When a loader is refuelled, this cup catches what runs over, before it reaches the hot engine bay. Its floor is a 135 mm disc welded round the 50 mm filler neck, with a 9 mm drain hole 44 mm from the neck's axis; the neck ends 50 mm above the floor and carries a cap 66 mm across that a gloved hand pulls out. Above it a removable hood slopes down toward the front at 22°, its outer face 81 mm above the floor on the neck's axis and its sheet 2 mm thick, with a 110 mm filling hole round that axis; the engine shakes everything, and 60 are needed a year.

The cup has to be wider than the hood's hole, follow its slope and leave room for fingers. A piece of 127 × 2 tube in S235 does all that: its inside is 123 across, so drips from the rim of the 110 mm hole fall inside it, and there are 28 mm between cap and wall.

The top is sawn at the hood's 22°. The cup is 75 high on the axis, about 101 at the rear and 49 at the front. That leaves an even gap of about 4 mm under the sheet, so the hood neither rattles on the cup nor lets much splash past.

The outside leaves 4 mm of floor all round for a fuel-tight weld, and the drain hole lies well inside the wall. Up to its low front rim the cup holds about half a litre round the neck, enough for a careless stop while the drain empties it.

The model, in CadQuery:

```python
"""Spill cup. Under the hood's filler hole, it leads what is spilt to a hose through the belly."""

from math import atan2, cos, degrees, radians, sin, tan
import cadquery as cq

HOOD = [(50, 1204), (50, 1305), (116, 1372), (703, 1133), (703, 1042)]
FUEL_NECK = (560, -140)
STAY_Y = 1110
SPILL_CUP = (127, 2)


def heading(a, b):
    return degrees(atan2(b[1] - a[1], b[0] - a[0]))


def round_tube(d, wall, length):
    return cq.Workplane("XY").circle(d / 2).circle(d / 2 - wall).extrude(length)


HOOD_SLOPE = heading(*HOOD[2:4])
FILLER_Y = HOOD[2][1] + (FUEL_NECK[0] - HOOD[2][0]) * tan(radians(HOOD_SLOPE))
SPILL_CUP_H = round(FILLER_Y - STAY_Y - 6)

hood_plane = cq.Plane(
    origin=(0, 0, SPILL_CUP_H),
    xDir=(0, 1, 0),
    normal=(-sin(radians(HOOD_SLOPE)), 0, cos(radians(HOOD_SLOPE))),
)
above_hood = cq.Workplane(hood_plane).rect(4 * SPILL_CUP[0], 4 * SPILL_CUP[0]).extrude(2 * SPILL_CUP_H)

cup = round_tube(*SPILL_CUP, 2 * SPILL_CUP_H).cut(above_hood)

result = cup
```
